This lever turns a gearbox's output into push and pull on a robot's tie rod. One per arm, 400 a year. Datum: the shoulder axis, and depth outward from the arm's middle plane.

- Output shaft: 88 mm end, face at depth 92, eight M12 threads on a 58 mm circle, four 10 mm dowels on 71 mm; 1,100 Nm.
- A bearing, 80 mm bore, sits on the lever at depth 42 to 58 and carries the lower arm.
- Rod pin: 200 mm behind the axis, 30 mm shank at depth 27 to 65, M12 thread in its outer end. The rod pulls at depth 0, with up to 13 kN at 65° from square.
- End stops, both on the lower arm: with the pin 65.8° up, a 30 mm buffer 54 mm behind the axis, 181 up, depth 36; with it 60.9° down, a rubber block 76 to 106 mm ahead, underside 36 below the axis, 32 to each side of the middle plane.

Between arm and gearbox, depth 58 to 100 is free, but for a 44 mm stop post that stands on the lower arm, 20 mm ahead of the axis and 154 up.

The rod pulls 80 mm to one side of the lever's web, and that sizes it. At 65° about 11.8 kN runs along the lever: 11.8 kN × 80 mm / 9,500 mm³ is roughly 100 MPa of bending beside the pin boss. Grey iron would be too brittle for that with stop blows on top, so the crank is cast in ductile iron.

The web is 27 mm thick, at depth 66 to 93, clear of arm and gearbox. With the pin fully up, its edge passes the stop post with 16 mm to spare. It tapers from a 58 mm radius at the hub to 35 mm at the pin.

The hub has a 4 mm deep socket for the shaft on one side and the 80 mm bearing journal on the other. Eight M12 screws pass through the journal and hold about 2.4 kNm by friction. The dowel holes are reamed to 10.03 mm, so the crank slides over four dowels at once.

The pin boss itself meets the upper buffer. A horn below the hub reaches across the middle plane to meet the rubber block.

CAD program (FreeCAD, mm):

```python
"""Crank."""

from math import acos, atan2, cos, degrees, hypot, radians, sin, tan

import FreeCAD as App
import Part
from FreeCAD import Vector


def polar(radius, angle, about=(0, 0)):
    return about[0] + radius * cos(radians(angle)), about[1] + radius * sin(radians(angle))


def circle_of(count, d, start=0, about=(0, 0)):
    return [polar(d / 2, start + 360 * k / count, about) for k in range(count)]


CRANK_LENGTH = 200
DRAFT, STOCK, LEAD_IN = 2, 3, 0.5
LIGHT_PRESS = 0.01
LARGE_DOWEL_HOLE = 10.03
X, Y, Z = Vector(1, 0, 0), Vector(0, 1, 0), Vector(0, 0, 1)


def turned(corners, u=0, v=0):
    """A solid of revolution about an axis along y through (u, v), from (radius, y) corners."""
    points = [Vector(r, y, 0) for r, y in corners]
    solid = Part.Face(Part.makePolygon(points + points[:1])).revolve(Vector(0, 0, 0), Y, 360)
    return solid.translated(Vector(u, 0, v))


def cylinder(d, y0, y1, u=0, v=0):
    return Part.makeCylinder(d / 2, y1 - y0, Vector(u, y0, v), Y)


def seat(d, level, floor, u=0, v=0):
    """A bored seat with a lead-in at its mouth."""
    r, inward = d / 2, 1 if floor > level else -1
    return turned([(0, floor), (r, floor), (r, level + inward * LEAD_IN), (r + LEAD_IN, level), (0, level)], u, v)


def ring(d, level, depth, island):
    """A bore from -Y that leaves a boss with a lead-in in the middle."""
    r, boss = d / 2, island / 2
    return turned([(boss, level + depth), (r, level + depth), (r, level), (boss - LEAD_IN, level), (boss, level + LEAD_IN)])


def reamed(d, level, depth, u, v):
    """A reamed hole from +Y, with the drilled hole below it."""
    r, drill = d / 2, round(d - 0.2, 1) / 2
    floor, end = level - depth, level - depth - 2
    return turned([(0, end - drill * tan(radians(20))), (drill, end), (drill, floor), (r, floor), (r, level), (0, level)], u, v)


def sync_mark(x, y, z):
    """One of the two drilled dots that stand side by side when an axis is at its zero"""
    r, depth = 1.5, 1
    points = [
        Vector(x - depth - r * tan(radians(20)), y, z),
        Vector(x - depth, y + r, z),
        Vector(x + 1, y + r, z),
        Vector(x + 1, y, z),
    ]
    return Part.Face(Part.makePolygon(points + points[:1])).revolve(Vector(x, y, z), X, 360)


SHAFT_END = 92
ARM_BOLTS = circle_of(8, 58, 22.5)
ARM_DOWELS = circle_of(4, 71)  # they bear the drive's 1,100 Nm without friction, at 100 MPa of shear
ARM_HALF = 58
HORN = polar(112, -88.5)
PIN_BOSS = 27
CRANK_CUTS = {
    "outer face": [Part.makeBox(400, STOCK + 1, 400, Vector(-300, 96, -200))],
    "pilot": [seat(88, 96, SHAFT_END)],
    "dowels": [reamed(LARGE_DOWEL_HOLE, SHAFT_END, 15, u, v) for u, v in ARM_DOWELS],
    "gate flat": [Part.makeBox(24, 28, 60, Vector(56, 65, -30))],
    "pin screw seat": [cylinder(20, 80, 96, -CRANK_LENGTH)],
    "pin screw": [cylinder(13.5, 68, 80, -CRANK_LENGTH)],
    "pin boss": [cylinder(62, PIN_BOSS - STOCK - 1, PIN_BOSS, -CRANK_LENGTH)],
    "pin seat": [seat(30, PIN_BOSS, PIN_BOSS + 42, -CRANK_LENGTH)],
    "hub face": [cylinder(104, 42 - STOCK - 1, 42)],
    "journal": [ring(124, 42, 16, 80 + LIGHT_PRESS)],
    "shoulder": [ring(132, ARM_HALF, 4, 88)],
    "screws": [cylinder(13.5, 42, 93, u, v) for u, v in ARM_BOLTS],
    "sync mark": [sync_mark(56, 86, 0)],
}


def tangents(circles):
    """For each circle of an outline (anticlockwise), the angles in degrees at which the outline meets and leaves it."""
    leave = [degrees(atan2(b[1] - a[1], b[0] - a[0]) - acos((a[2] - b[2]) / hypot(b[0] - a[0], b[1] - a[1]))) for a, b in zip(circles, [*circles[1:], circles[0]])]
    return [(leave[k - 1], leave[k - 1] + (leave[k] - leave[k - 1]) % 360) for k in range(len(circles))]


def outline(circles, level):
    """The wire of a string drawn round these circles."""
    angles = tangents(circles)
    edges = []
    for k, (u, v, r) in enumerate(circles):
        u0, v0, r0 = circles[k - 1]
        start = polar(r0, angles[k - 1][1], (u0, v0))
        end = polar(r, angles[k][0], (u, v))
        edges.append(Part.makeLine(Vector(*start, level), Vector(*end, level)))
        edges.append(Part.makeCircle(r, Vector(u, v, level), Z, *angles[k]))
    return Part.Wire(edges)


def pad(circles, start, end, radius=0):
    """A drafted pad that rises along y from start to end, with a rounded top edge."""
    # drawn in XY with z = -y, then turned upright
    inset = abs(end - start) * tan(radians(DRAFT))
    if len(circles) == 1:
        u, v, r = circles[0]
        (low, r_low), (high, r_high) = sorted([(-start, r), (-end, r - inset)])
        solid = Part.makeCone(r_low, r_high, high - low, Vector(u, v, low), Z)
    else:
        top = [(u, v, r - inset) for u, v, r in circles]
        solid = Part.makeLoft([outline(circles, -start), outline(top, -end)], True, True)
    if radius:
        rim = [e for e in solid.Edges if all(abs(p.Z + end) < 1e-4 for p in e.Vertexes)]
        solid = solid.makeFillet(radius, rim)
    return solid.rotated(Vector(0, 0, 0), X, 90)


CRANK_PARTING = 82


def crank_casting():
    web = [(0, 0, 58), (-CRANK_LENGTH, 0, 35), (*HORN, 30)]
    casting = pad(web, CRANK_PARTING, 93, 5).multiFuse([
        pad(web, CRANK_PARTING, 66, 5),
        pad([(0, 0, 52)], CRANK_PARTING, 96 + STOCK),
        pad([(0, 0, 48)], CRANK_PARTING, 42 - STOCK),
        pad([(-CRANK_LENGTH, 0, 29)], CRANK_PARTING, PIN_BOSS - STOCK),
        pad([(*HORN, 19)], CRANK_PARTING, -20, 4),
    ]).removeSplitter()
    # the inside corners, where the round bosses stand on the web
    corners = [e for e in casting.Edges if e.isClosed() and min(abs(e.CenterOfMass.y - y) for y in (66, 93)) < 0.01]
    return casting.makeFillet(5, corners)


part = crank_casting()
for tools in CRANK_CUTS.values():
    for tool in tools:
        part = part.cut(tool)

result = part
Part.show(result)
```
